The deck closes the top of a glass water bath and carries the lid's hinges. x from the middle, y from the front, z from its top.

- Welded inside a band: faces at x ±196, y 4, corners of radius 12. Rear edge at y 235.
- A rack, x ±149.5 and y 27 to 197, and a guard, x ±153 and y 29 to 197, lift out through it.
- A foam ring under it covers the panes, x 157 to 165 each side, y 14 to 22 and 204 to 212, and pushes up with 150 N.
- Two hinge feet: M5 screws at (±174, 208); M5 screws to nuts below at (±174, 226); 4 mm dowels at (±188, 205) and (±162, 228). Each tips rearward with 12.5 N m.
- M3 screws to posts below at (±170, 27), with the lid 1 mm above.
- A duct: M4 screws at (±125, 215).
- 200 a year.

The hinges ask for thickness. Tipping about the rear edge, 12.5 N m loads the front M5 screw, 27 mm ahead of it, with about 420 N and the rear one with 140. An 8 mm plate gives that front screw ten turns of thread and seats the dowels deeply. 5052-H32 welds to the band without trouble.

The mouth is 314 x 174 mm, from y 25 to 199. It passes the rack with 2 mm front and rear and the guard with 4 mm at each side, and still covers the foam ring.

The outline and mouth are laser-cut. All other holes are drilled, tapped and reamed in one jig after welding, because the heat would move dowel holes made before, and the two hinges must share an axis. The post screws are countersunk, so nothing stands up under the lid.

The model, in CadQuery:

```python
"""Deck. Here z runs up from its underside, so its top lies at DECK_T."""

import cadquery as cq

HALF_W = 200
BATH_DEPTH = 235
CORNER_R = 16
BAND_T = 4
DECK_T = 8
MOUTH_X, MOUTH_Y = 157, (25, 199)  # the deck's opening
DECK_POSTS = [(s * 170, 27) for s in (-1, 1)]
BLOCK_SCREWS = [(174, 208), (174, 226)]
BLOCK_DOWELS = [(188, 205), (162, 228)]
DOWEL_D = 4
DUCT_SCREWS = [(-125, 215), (125, 215)]

(front, rear) = BLOCK_SCREWS

mouth = (
    cq.Workplane("XY", origin=(0, MOUTH_Y[0], 0))
    .box(2 * MOUTH_X, MOUTH_Y[1] - MOUTH_Y[0], DECK_T, centered=(True, False, False))
    .edges("|Z")
    .fillet(5)
)

result = (
    cq.Workplane("XY", origin=(0, BAND_T, 0))
    .box(2 * (HALF_W - BAND_T), BATH_DEPTH - BAND_T, DECK_T, centered=(True, False, False))
    .edges("|Z and <Y")
    .fillet(CORNER_R - BAND_T)
    .cut(mouth)
    .faces(">Z")
    .workplane(origin=(0, 0, DECK_T))
    .pushPoints([(s * front[0], front[1]) for s in (-1, 1)])
    .hole(5)
    .pushPoints([(s * rear[0], rear[1]) for s in (-1, 1)])
    .hole(5.5)
    .pushPoints([(s * x, y) for s in (-1, 1) for x, y in BLOCK_DOWELS])
    .hole(DOWEL_D)  # H7
    .pushPoints(DUCT_SCREWS)
    .hole(4)
    .pushPoints(DECK_POSTS)
    .cskHole(3.4, 6.8, 90)  # under the lid's arms
)
```
